The front of a deep file drawer covers the edges of a 400 mm wide cabinet and takes the pull of the hand, up to 200 N when the drawer is locked. The lock holds the drawer by its left side only. Heights count from its lower edge, and the next front above starts at 297 mm. Behind it, the drawer's two sides are centred 166.25 mm either side of the middle; each brings connector bolts with an 11 mm thread for a 5 mm hole at 94 and 238 mm, and 6 mm dowels, standing out 11 mm, at 62 and 206 mm. The drawer's bottom is 6 mm thick and 330.5 mm wide, has its underside at 30 mm, and reaches 5 mm into the front. A handle with two M4 threads 64 mm apart goes on the outside. The look is beech, and 12,000 are needed yearly.

The front is seen, touched and pulled, so it is one 18 mm MDF board, routed and then covered with beech foil. At 400 × 295 mm it covers the cabinet's full width and leaves a 2 mm gap to the front above. Its outer upright edges have an 8 mm radius.

The bottom sits in a groove 6.5 mm wide and 5.5 mm deep, which gives 0.5 mm of play. The groove is stopped: its round ends lie 169 mm from the middle, behind the drawer's sides, so nothing shows at the edges of the front.

Bolt and dowel holes are 12 mm deep and leave 6 mm of board, so the visible face stays whole. Two 4.5 mm holes go right through for the handle's screws, 232 mm up. The pull passes from them through the board to the bolts. The upper two, almost level with the handle, take nearly all of it. As the lock holds only the left side, they can't be counted on to share it evenly: the left one is reckoned to take it alone, 200 × (232 − 94) / (238 − 94), or about 190 N.

The model, in OpenSCAD:

```openscad
// File front.

$fn = 96;

WIDTH = 400;
HEIGHT = 590;
BOARD = 18;
TOP_T = 25;
INNER = WIDTH / 2 - BOARD;
TOP_Z = HEIGHT - TOP_T;
HANDS = [-1, 1];
RAIL_H = 60;
BOX_FRONT_H = 150;
FILE_FRONT_H = 295;
GAP = 2;
FRONT_R = 8;
RAIL_Z = TOP_Z - RAIL_H;
BOX_FRONT_Z = RAIL_Z - GAP - BOX_FRONT_H;
FILE_FRONT_Z = BOX_FRONT_Z - GAP - FILE_FRONT_H;
GRID = 32;
BOLT_PILOT = 5;
FACE_DEPTH = 12;
WALL_DOWEL_D = 6;
CLEAR = 4.5;
SLIDE_GAP = 9.75;
WALL = 12;
FILE_Z = 78;
GROOVE_Z = 8;
GROOVE_W = 6.5;
GROOVE_DEPTH = 5.5;
BOTTOM_PLAY = 0.5;
FILE_CAM_Z = [72, 216];
OUTER = INNER - SLIDE_GAP;
BOTTOM_W = 2 * (OUTER - WALL + GROOVE_DEPTH - BOTTOM_PLAY);
FILE_HANDLE_Z = FILE_FRONT_H - 63;
HANDLE_CENTRES = 64;
EPS = 0.01;

// The section of all fronts, rounded at both upright edges; the back is y = 0.
module front_blank(height) {
    linear_extrude(height)
        hull() {
            translate([-WIDTH / 2, FRONT_R - BOARD])
                square([WIDTH, BOARD - FRONT_R]);
            for (h = HANDS)
                translate([h * (WIDTH / 2 - FRONT_R), FRONT_R - BOARD])
                    circle(r = FRONT_R);
        }
}

// Sinks a 2D shape, drawn in x and z, into the back.
module sink(depth) {
    translate([0, EPS, 0])
        rotate([90, 0, 0])
            linear_extrude(depth + EPS)
                children();
}

module slot(length, width) {
    hull()
        for (h = HANDS)
            translate([h * (length - width) / 2, 0])
                circle(d = width);
}

height = FILE_FRONT_H;
handle_z = FILE_HANDLE_Z;
box_z = FILE_Z - FILE_FRONT_Z;
cams = FILE_CAM_Z;

joint = OUTER - WALL / 2;

module front() {
    difference() {
        front_blank(height);

        // stopped groove for the bottom
        sink(GROOVE_DEPTH)
            translate([0, box_z + GROOVE_Z + GROOVE_W / 2])
                slot(BOTTOM_W + 2 * BOTTOM_PLAY + GROOVE_W, GROOVE_W);

        // handle screws, right through
        sink(BOARD + EPS)
            for (h = HANDS)
                translate([h * HANDLE_CENTRES / 2, handle_z])
                    circle(d = CLEAR);

        // cam bolts and dowels of the side walls
        sink(FACE_DEPTH)
            for (h = HANDS, z = cams) {
                translate([h * joint, box_z + z])
                    circle(d = BOLT_PILOT);
                translate([h * joint, box_z + z - GRID])
                    circle(d = WALL_DOWEL_D);
            }
    }
}

front();
```
